Limit the swing of a forearm to 150° either way from straight. The forearm turns about a vertical axis, our datum, together with a brake disc. Your part rides on the disc's underside, centred on the forearm's direction.

It meets a polyurethane ring of 63 mm diameter that stands on the fixed bracket, 120 mm from the axis and directly behind it. The ring's top is 2 mm below the disc. The bracket's side plates pass under the disc too, with their top edges 17 mm below it. Brake pads run on the disc outside a radius of 154 mm, and screw heads lie inside 64 mm. The brake caliper's spring can hangs in your part's path: it starts 3 mm under the disc and reaches in to 136 mm from the axis.

Swung by hand at 30°/s with a full load, the forearm brings about 11 J. If the ring gives 5 mm, that is roughly 4.4 kN. Oil mist; 20 a year, one per arm.

The angle sets the shape. Seen from the axis, the ring covers asin(31.5 / 120) = 15.2° to either side. To stop at 150°, each flank must therefore stand 180 − 150 − 15.2 = 14.8° from the middle. Both flanks point at the axis, so they meet the ring squarely and don't wedge it outward.

The ring touches a flank 116 mm from the axis. The dog runs from 95 to 126 mm, which covers that point. Its corners sweep at 130 mm, 24 mm clear of the brake track and 6 mm clear of the caliper's can.

It is 15 mm thick. That leaves 2 mm over the side plates, and 13 mm of its height bear on the ring.

One laser cut in S355 gives the whole form, with 3 mm corners that won't nick the polyurethane. It is welded under the disc with fillets of 3 mm throat, along its inner and outer ends only: a bead on a flank would meet the ring, which starts 2 mm below the disc. The two welds are some 104 mm long together, so 4.4 kN shears them with 14 MPa. It acts 8.5 mm below the disc, which adds about 15 MPa of bending. Both are small for S355. It is zinc-plated together with the disc.

The model, in CadQuery:

```python
"""Elbow dog. Welded under the disc; its flanks point at the forearm's axis, and meet the ring on the bracket.

z is that axis, and runs up from the dog's free face to the disc at DOG_T; x is the forearm's direction.
"""

import math
import cadquery as cq

SWING_RANGE = 150
STOP_PIN_AT = (-120, 0)
ELBOW_STOP_D = 63
DOG_FROM, DOG_TO, DOG_T = 95, 126, 15
DOG_ANGLE = 180 - SWING_RANGE - math.degrees(math.asin(ELBOW_STOP_D / 2 / -STOP_PIN_AT[0]))

slope = math.tan(math.radians(DOG_ANGLE))
result = (
    cq.Workplane("XY")
    .polyline([
        (DOG_FROM, -DOG_FROM * slope),
        (DOG_TO, -DOG_TO * slope),
        (DOG_TO, DOG_TO * slope),
        (DOG_FROM, DOG_FROM * slope),
    ])
    .close()
    .extrude(DOG_T)
    .edges("|Z")
    .fillet(3)
)
```
